This lever holds the left half of a robot's floating bumper forward and reports a hit to a light gate. The datum is its pivot axis and the seat under it; x points to the robot's left, y rearward, z up. Sizes are in mm.

- Pivot: a fixed post 5.4 in diameter and 5.3 high, closed by a 7 mm screw head.
- Sill: fixed ABS between pivot and bumper, its top at z −0.3, its outer edge at radius 150.4 about the bumper's centre.
- Bumper: a smooth ABS wall, concave, radius 160.1 about the point (−24, 139.5). Press on it near x = 34, no higher than z 5. It moves 4 rearward.
- Spring: 2.9 N, pulling toward +x from a post at (34, 14.5), at z 5.5. Its hook must not slip off in a jolt.
- Light gate: infrared, slot centred at (3.8, 23.5), 5 wide in y, open downward, from z 19 to 26.5. The beam must be cut once the bumper has moved 1.5.
- Dusty indoor air, no grease, 100,000 a year.

The lever slides on ABS and turns on a plain post without grease, so I mould it in acetal. I choose black, coloured with carbon black: natural acetal lets some infrared through, and the vane might not cut the beam. It is a flat bell-crank, 2.4 mm thick, with a 5 mm hub that leaves 0.3 mm of end play under the screw head.

The spring peg stands 14.5 mm from the pivot across the pull, and the round tip has a lever of about 29 mm. The bumper therefore feels 2.9 × 14.5/29 = 1.4 N.

A tall vane rises 5.5 mm into the gate's slot. It moves 0.75 mm for each millimetre of bumper travel: 1.1 mm at the trip point, while its edge starts about 0.4 mm from the middle of the slot if the lever stands upright. It does not stay upright: the spring pulls 0.5 mm above the top of the hub, and the play in the pivot lets the vane lean about 0.5 mm away from the beam, until the arm rests on the sill. The edge then starts 0.4 + 0.5 = 0.9 mm off, within the 1.1 mm, and the beam is cut after about 1.2 mm of bumper travel. With its edge 0.8 mm from the middle, the leaning vane would start 1.3 mm off and cut the beam only after about 1.7 mm, not 1.5. Over the full stroke the vane drifts 0.6 mm sideways, and 1.8 mm of thickness leaves room for that.

A small nose on the peg's far side keeps the hook down. The arm is pierced below the nose, so that steel can rise through and form its underside without a slide.

CAD program (build123d, mm):

```python
"""Left bumper lever. Pushes the bumper forward; in a hit, the vane cuts the light gate.

Drawn in the robot's coordinates: the pivot's axis is at (24, -139.5), and the seat under it at z = 30.
"""

from math import acos, atan2, cos, degrees, dist, radians, sin, sqrt, tan
from build123d import *

RIB_DRAFT = 0.6
BOSS_M = 5.4
R_BODY = 162.5
Z_SKIRT = 24
LEAN, SKIN = 1.5, 2.2
LEVER_PIVOT, LEVER_TIP_X, LEVER_TIP_R, Z_LEVER, LEVER_T = (24, -139.5), 58, 3, 30, 2.4
LEVER_PEG = (31, -125)
Z_LEVER_SPRING = 35.5
GATE_AT = (27.8, -116)
PEG_NOSE, PEG_FLAT, Z_PEG_NOSE = 2.3, 1.25, Z_LEVER_SPRING + 0.5  # the first two from the axis of the lever's peg
Z_BOARD = 59


def polar(r, angle, about=(0, 0)):
    return about[0] + r * cos(radians(angle)), about[1] + r * sin(radians(angle))


def heading(a, b):
    return degrees(atan2(b[1] - a[1], b[0] - a[0]))


def outline(*corners):
    """A sketch through corners (x, y) or (x, y, radius)."""
    ends, edges = [], []
    for k, corner in enumerate(corners):
        at, r = Vector(*corner[:2]), corner[2] if len(corner) > 2 else 0
        a, b = ((Vector(*corners[(k + step) % len(corners)][:2]) - at).normalized() for step in (-1, 1))
        half = radians(a.get_angle(b)) / 2
        ends.append((at + a * (r / tan(half)), at + (a + b).normalized() * (r / sin(half) - r), at + b * (r / tan(half))) if r else (at, None, at))
    for (start, middle, end), following in zip(ends, ends[1:] + ends[:1]):
        if middle is not None:
            edges.append(Edge.make_three_point_arc(start, middle, end))
        if (following[0] - end).length > 1e-6:
            edges.append(Edge.make_line(end, following[0]))
    return Face(Wire(edges))


def belt(*circles, grow=0):
    """A sketch drawn round circles (x, y, r), counter-clockwise; a negative r is a hollow bend."""
    circles, spans, edges = [(x, y, r + grow) for x, y, r in circles], [], []
    pairs = list(zip(circles, circles[1:] + circles[:1]))
    for a, b in pairs:
        spans.append(heading(a, b) - degrees(acos(max(-1, min(1, (a[2] - b[2]) / dist(a[:2], b[:2]))))))
    for k, (a, b) in enumerate(pairs):
        sweep = (spans[k] - spans[k - 1]) % 360 - (360 if a[2] < 0 else 0)
        edges.append(Edge.make_three_point_arc(*(polar(a[2], spans[k - 1] + f * sweep, a) for f in (0, 0.5, 1))))
        if dist(polar(a[2], spans[k], a), polar(b[2], spans[k], b)) > 1e-5:
            edges.append(Edge.make_line(polar(a[2], spans[k], a), polar(b[2], spans[k], b)))
    return Face(Wire(edges))


def rect(x0, x1, y0, y1, r=0):
    return outline((x0, y0, r), (x1, y0, r), (x1, y1, r), (x0, y1, r))


def box_at(x, y, w, l, r=0):
    return rect(x - w / 2, x + w / 2, y - l / 2, y + l / 2, r)


def disc(x, y, d):
    return Face(Wire.make_circle(d / 2, Plane((x, y, 0))))


def prism(face, z0, z1, draft=0, on=Plane.XY):
    """The sketch, true to size at z0, extruded to z1; it narrows by the draft on the way."""
    solid = Solid.extrude(face.translate((0, 0, z0)), (0, 0, z1 - z0))
    if draft:
        walls = [f for f in solid.faces() if abs(f.normal_at().Z) < 0.5]
        solid = solid.draft(walls, Plane((0, 0, z0), z_dir=(0, 0, z1 - z0)), draft)
    return solid if on is Plane.XY else solid.moved(on.location)


def pad(faces, z0, z1, draft=0, on=Plane.XY, mode=Mode.ADD):
    """Extrudes one sketch or several into the part that is being built."""
    add([prism(face, z0, z1, draft, on) for face in (faces if isinstance(faces, list) else [faces])], mode=mode)


def pocket(faces, z0, z1, draft=0, on=Plane.XY):
    pad(faces, z0, z1, draft, on, Mode.SUBTRACT)


def wall_r(z, inset=0):
    """Radius of the side wall, which leans in toward the top."""
    return R_BODY - (z - Z_SKIRT) * tan(radians(LEAN)) - inset


def lever_tip():
    reach = wall_r(Z_LEVER + LEVER_T, SKIN) - LEVER_TIP_R
    return LEVER_TIP_X, -sqrt(reach ** 2 - LEVER_TIP_X ** 2)


def nose_window(into_peg=0):
    """Steel rises through the left lever to form the nose of its peg."""
    x, y = LEVER_PEG
    return rect(x - PEG_NOSE - 0.5, x - PEG_FLAT + into_peg, y - 1.1, y + 1.1)


vane = (GATE_AT[0] + 2.7, GATE_AT[1])
with BuildPart() as p:
    pad([belt((*LEVER_PIVOT, 4.6), (*lever_tip(), LEVER_TIP_R)), belt((*LEVER_PIVOT, 4.4), (*LEVER_PEG, 3.2), (*vane, 2.7))], Z_LEVER, Z_LEVER + LEVER_T)
    pad(disc(*LEVER_PIVOT, 8.6), Z_LEVER + LEVER_T, Z_LEVER + 5)
    # a nose keeps the spring's hook on its peg
    pad(disc(*LEVER_PEG, 3), Z_LEVER + LEVER_T, Z_PEG_NOSE + 1, RIB_DRAFT)
    pad(box_at(LEVER_PEG[0] - PEG_NOSE / 2, LEVER_PEG[1], PEG_NOSE, 1.4), Z_PEG_NOSE, Z_PEG_NOSE + 1)
    pocket(nose_window(), Z_LEVER, Z_PEG_NOSE)
    # the vane's edge starts 0.4 from the beam, since the spring leans it 0.5 away; black acetal stops the infrared
    pad(box_at(*vane, 5, 1.8), Z_LEVER + LEVER_T, Z_BOARD - 4.5, RIB_DRAFT)
    pocket(disc(*LEVER_PIVOT, BOSS_M + 0.25), Z_LEVER, Z_LEVER + 5)

result = p.part
```
